A safety switch above a cabinet door must know whether the door is shut. This part sits on the door and works the switch. One per machine, 50 a year.

Datum: the top outer edge of the shut door; x outward, z up.
- Door: 304 sheet, 2 thick. Its top is flat from x = -22 to -4.
- Switch roller: 12 across, 9 wide, its axle parallel to the door. Free, its centre is at x = 7, z = 20. It moves straight up, and bottoms after 6 mm. The switch can be set 3 mm up or down.
- Shut, the door must lift it 3 to 5 mm. A slammed door goes 2 mm further in, and mustn't bottom it.
- The door comes in along -x, nearly straight.
- Room: a beam at z = 6 covers everything inward of x = -16; the switch's nose is at z = 35.
- Plunger force about 10 N. Wet surroundings.

The door moves inward and the roller moves up, so the part is a ramp. At 45 degrees a millimetre of door gives a millimetre of lift. The ramp's face raises the roller 3.5 mm when the door is shut. A slam makes that 5.5 mm, still short of the 6 at which the plunger bottoms. Either way only 0.5 mm is to spare, less than a welded door keeps to, so the switch is set up or down until the shut door lifts the roller 3.5 mm. On opening, the roller is free again after 3.5 mm of door travel.

It is one strip of 3 mm stainless, laser cut and folded once. The foot lies on the flat of the door's top and is welded there. At 3 mm it passes under the beam with 3 mm to spare. The ramp rises to 27 mm, 8 below the switch's nose.

The strip is 32 mm wide for a roller of 9, so the door may hang more than 10 mm to either side and still work the switch.

The part in build123d (millimetres):

```python
"""Switch tab.

The origin is the middle of the foot's inner edge, on the door's top at the brief's x = -21. Here y points outward, x along the door and z up.
"""

from build123d import *

PLATE = 3  # the strip's thickness


def folded(thickness, *points, radius=None):
    """The section of a folded sheet. The points follow one face to its sharp corners; the metal lies to their left. A third number is that bend's own radius."""
    insides, line = [p[2] if len(p) == 3 else radius or thickness for p in points[1:-1]], [Vector(*p[:2]) for p in points]
    ways = [(b - a).normalized() for a, b in zip(line, line[1:])]
    lefts = [Vector(-w.Y, w.X) for w in ways]
    edges = [Edge.make_line(line[k], line[k] + lefts[k] * thickness) for k in (0, -1)]
    for depth in (0, thickness):
        last = line[0] + lefts[0] * depth
        for k, (corner, inside) in enumerate(zip(line[1:-1], insides)):
            reach = inside + thickness if ways[k].cross(ways[k + 1]).Z > 0 else -inside
            middle = (lefts[k] + lefts[k + 1]).normalized()
            centre = corner + middle * (reach / middle.dot(lefts[k]))
            arc = [centre + n * (depth - reach) for n in (lefts[k], middle, lefts[k + 1])]
            edges += [Edge.make_line(last, arc[0]), Edge.make_three_point_arc(*arc)]
            last = arc[2]
        edges.append(Edge.make_line(last, line[-1] + lefts[-1] * depth))
    face = Face(Wire.combine(edges, 1e-6)[0])
    return Sketch([face if face.normal_at().Z > 0 else -face])


with BuildPart() as part:
    extrude(Plane.YZ * folded(PLATE, (40, 27), (16, PLATE), (0, PLATE)), 16, both=True)

result = part.part
```
